Battery housings on a buoy are upright lengths of PVC pipe. Each needs a bottom that closes it and stands it on a shelf. Heights are from the shelf's top.

- Pipe: 168.3 mm outside, its mouth cut to 155 mm for a depth of 26. It ends 15 mm above the shelf.
- Four M8 bolts come up through the shelf on a 110 mm circle and reach 16 mm in.
- A relief valve screws in at the centre from below: M12 × 1.5, 10 mm long. It opens at 0.3 bar.
- Batteries or their packing stand on the base and may cover it. Hydrogen from them must still find the valve.
- Load: a housing of 27 kg, doubled by the ship's roll, is 530 N in any direction; supports higher up keep it from tilting.
- Watertight to IP67.
- Two housings a buoy: 24 bases a year.

Solvent cement makes the surest seal to PVC pipe, so the base is PVC as well, turned from rod.

A 15 mm flange matches the pipe's outside and takes its end. Above it a spigot of 154.8 mm enters the mouth by 25 mm, with 0.1 mm all round for cement. At 0.3 bar the gas pushes with 570 N over about 12,000 mm² of joint, or 0.05 MPa.

The full 40 mm of height lets the bolt threads be blind. They are 20 mm deep, with about 24 mm drilled, so no bolt opens a leak path. The load is only some 130 N a bolt.

Two crossed grooves, 8 mm wide and deep, run over the whole top. Whatever stands there, gas reaches the centre, where a 10.5 mm hole leads down to the valve's thread. The grooves pass midway between the bolts and do not thin the plastic above them.

The part in CadQuery (millimetres):

```python
"""Tube base. Closes the electronics tube, and the lantern's can."""

from math import cos, radians, sin
import cadquery as cq

TUBE_D = 168.3
PITCH = {2.5: 0.45, 3: 0.5, 4: 0.7, 5: 0.8, 6: 1, 8: 1.25, 12: 1.75}  # ISO metric coarse
BASE_T, BASE_SPIGOT, BASE_BOLT_R, BASE_THREAD = 15, 25, 55, 20
TUBE_SOCKET_D = 155  # the pipe's bore runs from 152.3 to 154.1 (ASTM D1785), so it is cut to size for the base
SPIGOT_D = TUBE_SOCKET_D - 0.2
RELIEF_THREAD = 13
GAS_WAY = 8  # crossed grooves lead the gas under the batteries to the valve
PORT_D = 12
PORT_PITCH = 1.5


def polar(radius, angle):
    return radius * cos(radians(angle)), radius * sin(radians(angle))


def circle_of(radius, count, start=0):
    return [polar(radius, start + k * 360 / count) for k in range(count)]


def half_section(points):
    """A sketch to revolve about z, from (diameter, z) points."""
    return cq.Workplane("XZ").polyline([(d / 2, z) for d, z in points]).close()


BASE_BOLTS = circle_of(BASE_BOLT_R, 4, 45)
BASE_OUTSIDE = [(TUBE_D - 2, 0), (TUBE_D, 1), (TUBE_D, BASE_T), (SPIGOT_D, BASE_T), (SPIGOT_D, BASE_T + BASE_SPIGOT - 2), (SPIGOT_D - 2, BASE_T + BASE_SPIGOT)]

part = (
    half_section([(0, 0), *BASE_OUTSIDE, (0, BASE_T + BASE_SPIGOT)])
    .revolve(360, (0, 0, 0), (0, 1, 0))
    .faces("<Z")
    .workplane(origin=(0, 0, 0))
    .pushPoints(BASE_BOLTS)
    .cboreHole(8 - PITCH[8], 8, BASE_THREAD, BASE_THREAD + 3 * PITCH[8])
    .pushPoints([(0, 0)])
    .cboreHole(PORT_D - PORT_PITCH, PORT_D, RELIEF_THREAD)
)

groove = (
    cq.Workplane("XY")
    .box(TUBE_D, GAS_WAY, GAS_WAY, centered=(True, True, False))
    .translate((0, 0, BASE_T + BASE_SPIGOT - GAS_WAY))
)
for turn in (0, 90):
    part = part.cut(groove.rotate((0, 0, 0), (0, 0, 1), turn))

result = part
```
